A robot joint's bearing must be held in its seat, and the joint must not turn far enough to tear the lead inside. One piece does both. z = 0 is the bearing's front face, and angles count from the still stop position.

- Bearing: 51 mm outside. The outer ring is to be clamped outside 48 mm; the inner ring turns and must not be touched.
- Seat: 62 mm across, its face at z = -0.15, so that the bearing stands proud and can be clamped; M2.5 screws on a 57 mm circle at 0°, 60°, 120°, 180°, 250° and 300°.
- A turning tab, 3 mm wide, reaches out to radius 23.5 between z = 0.25 and 1.25. It stands at 180° when the joint is at zero.
- The joint must turn 168° each way, and be stopped before 175°.
- A turning neck, 43 mm across, passes through the middle.
- A hand on the switched-off arm brings up to 12 N·m to the stop.
- 2,400 a year.

A flat ring with one tab pointing inward answers both tasks. It is laser-cut from 1.5 mm stainless spring steel, 62 mm outside and 48 mm inside, so it bears on the outer 1.5 mm of the bearing.

The tab is 3 mm wide and reaches in to radius 22, which clears the neck by 0.5 mm. The two tabs touch at 180° − 2 × asin(1.5/22) = 172°. There 12 N·m makes 544 N at the tip, 2 mm from the root, and 580 MPa in bending. Full-hard 301 yields at some 950 MPa.

The tab passes over the turning inner ring, so 0.25 mm is milled off its underside. That leaves the 1.25 mm this stress is worked out with.

The uneven hole at 250° lets the ring go on in one position and one way up, with the relief towards the bearing. The holes are 2.7 mm.

The part in build123d (millimetres):

```python
"""Large retainer."""

import math
from types import SimpleNamespace as Sizes
from build123d import *

FRAME, RECESS = 6, 1.5  # link plate, and its recess for the seat
SERVO_BOSS, SPLINE_FLOAT, SPLINE_LENGTH = 4.4, 0.6, 7  # a servo's pilot, the air between it and the coupling, and the teeth in mesh
CONE = 1 / 5
TAKE_UP = 0.6
SEAT_LENGTH, BEARING_WIDTH, RETAINER = 18, 5, 1.5
COUPLING_SHOULDER = 3.5
STOP_TAB, STOP_GAP = 3, 0.5  # the tabs of stop ring and retainer meet at 172 degrees each way from zero, 170 in the wrist
TAB_RELIEF, RELIEF_LAND, RETAINER_HOLE = 0.25, 0.1, 2.7  # the tabs stand this far off the bearing, from just beyond their ring's edge


class Spec(Sizes):
    """A set of named sizes."""
    __hash__, __eq__ = object.__hash__, object.__eq__


LARGE = Spec(  # J1 to J3, crossed-roller bearing 40 x 51 x 5; the spline is DIN 5481 8 x 10
    name="Large", face=20, bore=40, outside=51, seat=62, hub_angles=range(30, 360, 60), hub_circle=32, dowel_angle=180, frame_side=1,
    width=34, near=16, far=46, height=41, corner=6, bevel=4, boss=25, teeth=28, spline=(8.1, 10.1),
    case_screw=3, case_screw_length=40, case_x=(-11, 30), case_y=12.5, passage=25, outlet_r=20.5, slot_angle=90, exit_r=10.5, exit_angle=0,
    waist=12.8, jaw_length=9.5, clamp=24.4, clamp_circle=19.4, clamp_screw=2.5, clamp_screw_length=10,
    turns=4.25, coil=475, ring_circle=47.4, web=4.6, edge_screws=(-11, 11), marks=(0, 180))
HEAVY = Spec(**vars(LARGE) | dict(  # J2: the same joint on a larger servo
    width=42, near=17, far=48, height=47, corner=8, bevel=7, case_x=(-11, 38), case_y=16, slot_angle=180, turns=4.5, coil=502))
SMALL = Spec(  # J4 to J6, crossed-roller bearing 30 x 41 x 5; the spline is the servo makers' 25T
    name="Small", face=14, bore=30, outside=41, seat=52, hub_angles=(35, 145, 215, 325), hub_circle=24, dowel_angle=0, frame_side=-1,
    width=28.5, near=11.25, far=35.25, height=34, corner=5, bevel=3, boss=18, teeth=25, spline=(5.3, 5.9),
    case_screw=2.5, case_screw_length=35, case_x=(-7, 20), case_y=10.5, passage=18, outlet_r=16.8, slot_angle=90, exit_r=9, exit_angle=270,
    waist=8, jaw_length=10, clamp=17.6, clamp_circle=13.6, clamp_screw=2, clamp_screw_length=8,
    turns=4.5, coil=387, ring_circle=37.6, web=0, edge_screws=(-10, 10), marks=(90,))
SEAT_ANGLES = (0, 60, 120, 180, 250, 300)  # one screw is out of step, so that the retainer's tab has only one place
PLUG = (10, 4.5, 9)
CASSETTE_WALL = 1.1
CASSETTE_PLAY = 0.1
CUP_FLOOR = 1
SPOOL_FLOOR = 0.9
for j in (LARGE, HEAVY, SMALL):
    j.front = j.face + FRAME  # the link plate's face that carries the seat
    j.top = j.front + SEAT_LENGTH  # end of seat, bearing and coupling
    j.low, j.under = j.face + SERVO_BOSS + SPLINE_FLOAT, j.top - BEARING_WIDTH - COUPLING_SHOULDER  # ends of the coupling's waist
    j.inner_shoulder, j.outer_shoulder, j.register = j.bore + 3, j.outside - 3, j.outside
    j.hub_bore, j.spline_relief = j.passage - 3, math.ceil(2 * j.spline[1]) / 2
    j.jaw_root, j.clamp_top = j.waist + CONE * SPLINE_LENGTH, j.under - TAKE_UP - SPOOL_FLOOR
    j.coil_room = j.clamp_top - (j.front - RECESS + CUP_FLOOR)  # from floor to floor
    j.cup_r, j.spool_r = j.outer_shoulder / 2 - CASSETTE_PLAY - CASSETTE_WALL, j.clamp / 2 + CASSETTE_PLAY + CASSETTE_WALL  # the lead's coil lies between these
    j.slot_r = j.cup_r - 1  # the plate's slot, under the cup's wall
    j.inlet_y = -(j.width + PLUG[1] + 0.5) / 2
    j.seat_circle = j.seat - 5
    j.case_spots = [(x, s * j.case_y) for x in j.case_x for s in (1, -1)]
    j.case_head = j.front - RECESS - 0.6 - j.case_screw_length  # the tips stay under the lead's cup


def circle_spots(d, count, start=0):
    return [polar(d / 2, start + 360 * k / count) for k in range(count)]


def polar(r, angle):
    return r * math.cos(math.radians(angle)), r * math.sin(math.radians(angle))


for j in (LARGE, HEAVY, SMALL):
    j.seat_spots = [polar(j.seat_circle / 2, angle) for angle in SEAT_ANGLES]
    j.hub_spots = [polar(j.hub_circle / 2, angle) for angle in j.hub_angles]
    j.dowel_spot = polar(j.hub_circle / 2, j.dowel_angle)
    j.clamp_spots = circle_spots(j.clamp_circle, 3, j.exit_angle + 180)
    j.ring_spots = circle_spots(j.ring_circle, 3, 180 * (j.frame_side > 0))
    j.edge_spots = [(j.frame_side * (j.face + FRAME / 2), y) for y in j.edge_screws]
UP = (Align.CENTER, Align.CENTER, Align.MIN)


def drill(spots, d, z0, z1):
    with Locations(*[(x, y, z0) for x, y in spots]):
        Cylinder(d / 2, z1 - z0, align=UP, mode=Mode.SUBTRACT)


j = LARGE

with BuildPart() as ring:
    with BuildSketch() as outline:
        Circle(j.seat / 2)
        Circle(j.outer_shoulder / 2, mode=Mode.SUBTRACT)
        with Locations((j.inner_shoulder / 2 + STOP_GAP, 0)):
            Rectangle(STOP_TAB, STOP_TAB, align=(Align.MIN, Align.CENTER))
    extrude(outline.sketch, amount=RETAINER)
    drill(j.seat_spots, RETAINER_HOLE, 0, RETAINER)
    drill([(0, 0)], j.outer_shoulder - 2 * RELIEF_LAND, 0, TAB_RELIEF)

result = ring.part
```
